The front of a robot's removable rain cover stands on two small feet on the chassis. Design the foot; 240 are needed a year.

Datum: the screw's axis where it meets the chassis shelf, z up.

- The shelf is flat, at z 0. An M5 screw comes up through it from below, and nothing can be held from above during assembly.
- The cover's front frame is 2 mm aluminium sheet. Its inner face passes 22 mm ahead of the screw and leans back by 8.7°. The foot is joined to it for good, before painting.
- Load: 100 N up or down at the frame, from the cover's weight on rough ground.
- The place is behind the seal, but damp.

A flat tab can do this: 26 mm wide, 4 mm thick and 32 mm long, laser cut from 5052-H32 so that it can be welded to the aluminium frame. No bend is needed, because shelf and tab are parallel.

With the tab clamped at the screw, 100 N at 22 mm bends it across the hole, where (26 − 6.4) × 4²/6 = 52 mm³ is left. That is 42 MPa. The sheet yields at about 190 MPa as rolled, but the weld is only 22 mm away and softens so small a tab right through, to as little as 65 MPa. The tab stays a third under that. One of 3 mm would have only 29 mm³ and 75 MPa, which is over it by 15%.

The hole is 6.4 mm for a pressed-in M5 nut, since no hand can hold a loose one. The front edge is straight and stops just short of the frame for the weld. The two rear corners are rounded to 5 mm.

CAD program (CadQuery, mm):

```python
"""Nose lug. Its origin is its screw; its front edge is welded to the nose's frame"""

import cadquery as cq

SKIN = 2
PLATE = 3
WELD_GAP = 0.1
FOAM_GAP = 2
CLINCH = {3: (4.2, 6.3, 1.5), 4: (5.4, 7.9, 2), 5: (6.4, 8.7, 2), 6: (8.7, 11, 4)}  # hole, body, height
SHELF_Z = 190
LUG_AT, LUG_W = (125, -311), 26  # the shell's front stands on the tub's shelf on two lugs, which are screwed from below
LUG_T = 4  # the weld softens the lug right through, and 3 would yield
NOSE_LOW = (150, -343, 170)
NOSE_HIGH = (156, -314, 360)
FRAME_BACK = FOAM_GAP + SKIN


def leaning(low, high, z):
    """The y at height z on a face that runs from low to high, each (y, z)."""
    return low[0] + (high[0] - low[0]) * (z - low[1]) / (high[1] - low[1])


weld = leaning(NOSE_LOW[1:], NOSE_HIGH[1:], SHELF_Z + PLATE + LUG_T) + FRAME_BACK + SKIN + WELD_GAP - LUG_AT[1]

result = (
    cq.Workplane("XY", origin=(0, weld, 0))
    .box(LUG_W, 10 - weld, LUG_T, centered=(True, False, False))
    .edges("|Z")
    .edges(">Y")
    .fillet(5)
    .faces(">Z")
    .workplane(origin=(0, 0, 0))
    .hole(CLINCH[5][0])
)
```
